- Covers the spline nut that hangs under a robot's outer arm, just above the tool, and shows the tool axis's zero position.
- Datum: nut axis and the arm's flat underside; heights are negative downward.
- Nut body: fixed, 56 mm across, down to −35.
- Nut rotor: turns inside the body, 43.5 mm across, down to −46.
- Six button-head screws on a 64 mm circle under the arm: heads 7.6 across, 2.2 high.
- Shaft: a rubber cushion, 30 mm across, rises with it to meet the rotor at −46. The 36 mm collar under it stops at −50.
- The zero mark faces forward, at the lower edge.
- No load but touch; in plain sight of the user. 400 a year.

The shroud is a round sleeve that everyone sees, so it is turned from 6061-T6 bar.

It hangs from the arm's underside to −49. That hides the rotor's end by 3 mm and still leaves 1 mm to the collar at its highest point. The cushion enters through a 45.5 mm bore, which also clears the rotor by 1 mm all round. Higher up the bore opens to 56.1 mm and slides over the nut's body.

The outside is 62 mm, a wall of about 3 mm. At the top it flares to 84 mm in a cove of 18 mm radius, because it has to cover the screw heads. A recess 2.6 mm deep clears them.

Two M3 set screws, 120° apart, clamp the sleeve on the nut's body at −30. They are 3 mm long and end flush in the wall. To reach the nut's own screws, one loosens these two and slides the shroud down. A 3 mm notch, 8 mm high, marks zero.

The part in FreeCAD (millimetres):

```python
"""Nut shroud, upright on the nut's axis. The arm's underside, from which the brief counts, lies at z = 82 here: −49 there is 33 here."""

import math
import FreeCAD as App
import Part
from FreeCAD import Vector

EDGE = 0.4  # broken edges of turned pieces
MARK = 3
MARK_DEPTH = 8
FRAME_BOTTOM = 82
SHROUD_BOTTOM, SHROUD_R, SHROUD_FLARE, SHROUD_COVE = 33, 31, 42, 18
SHROUD_SCREW, SHROUD_SCREW_Z, SHROUD_SCREW_ANGLES = 3, 52, (-90, 30)
SHROUD_MARK = (0, -SHROUD_R)  # a flat on the shaft's lower end faces the same way when the tool axis is at zero


class Nut:
    """A nut of the ball screw spline, turning in its own flanged bearing."""

    def __init__(self, body, body_length, flange, flange_thick, pcd, ring, ring_below, ring_above, ring_pcd, z):
        self.body = body
        self.body_length = body_length
        self.flange = flange
        self.flange_thick = flange_thick
        self.pcd = pcd
        self.ring = ring
        self.ring_below = ring_below  # from the flange's underside
        self.ring_above = ring_above
        self.ring_pcd = ring_pcd
        self.z = z  # the flange's underside


SPLINE_NUT = Nut(56, 35, 72, 7, 64, 43.5, 46, 17, 34, FRAME_BOTTOM)


def holes(places, d, start, end):
    """Round holes along z, from one height to another."""
    return [Part.makeCylinder(d / 2, abs(end - start), Vector(x, y, min(start, end))) for x, y in places]


def broken(profile, edge=EDGE):
    """A profile of (r, z) with its outer corners chamfered; a third number is that corner's own chamfer."""
    points = [Vector(p[0], p[1], 0) for p in profile]
    turning = sum(a.cross(b).z for a, b in zip(points, points[1:] + points[:1]))
    out = []
    for k, at in enumerate(points):
        back, on = points[k - 1] - at, points[(k + 1) % len(points)] - at
        back.normalize()
        on.normalize()
        outer = on.cross(back).z * math.copysign(1, turning) > 0.9 and at.x > 0
        size = profile[k][2] if len(profile[k]) > 2 else edge * outer
        out += [at + back * size, at + on * size] if size else [at]
    return [(p.x, p.y) for p in out]


def radial(angle, r, z):
    """A place whose z axis points outward."""
    turn = App.Placement(Vector(0, 0, 0), App.Rotation(Vector(0, 0, 1), angle))
    return turn * App.Placement(Vector(r, 0, z), App.Rotation(Vector(0, 1, 0), 90))


def shroud_profile():
    """From the bore round to the foot of the cove, the cove's upper end, and back along the inside."""
    top, nut = FRAME_BOTTOM, SPLINE_NUT
    rise = math.sqrt(SHROUD_COVE ** 2 - (SHROUD_COVE - SHROUD_FLARE + SHROUD_R) ** 2)
    bore, heads, lip = (nut.body + 0.1) / 2, nut.pcd / 2 + 4.3, top - nut.body_length - 1
    return [(nut.ring / 2 + 1, SHROUD_BOTTOM), (SHROUD_R, SHROUD_BOTTOM, 1.2), (SHROUD_R, top - 1 - rise), (SHROUD_FLARE, top - 1, 0), (SHROUD_FLARE, top, 0),
            (heads, top), (heads, top - 2.6), (bore, top - 2.6), (bore, lip), (nut.ring / 2 + 1, lip)]


points = broken(shroud_profile())
cove = next(k for k, (r, z) in enumerate(points) if r == SHROUD_FLARE)
outline = [Vector(r, 0, z) for r, z in points[cove:] + points[:cove]]
foot, upper = outline[-1], outline[0]

# the cove leaves the shroud's wall tangentially, so its centre is level with its foot
half = math.acos((SHROUD_COVE - SHROUD_FLARE + SHROUD_R) / SHROUD_COVE) / 2
middle = foot + Vector(SHROUD_COVE * (1 - math.cos(half)), 0, SHROUD_COVE * math.sin(half))
arc = Part.Arc(foot, middle, upper).toShape()

face = Part.Face(Part.Wire(Part.makePolygon(outline).Edges + [arc]))
shroud = face.revolve(Vector(0, 0, 0), Vector(0, 0, 1), 360)
for angle in SHROUD_SCREW_ANGLES:
    screw = Part.makeCylinder(SHROUD_SCREW / 2, 20)
    shroud = shroud.cut(screw.transformed(radial(angle, 20, SHROUD_SCREW_Z).toMatrix()))
for hole in holes([SHROUD_MARK], MARK, SHROUD_BOTTOM, SHROUD_BOTTOM + MARK_DEPTH):
    shroud = shroud.cut(hole)

result = shroud
Part.show(result)
```
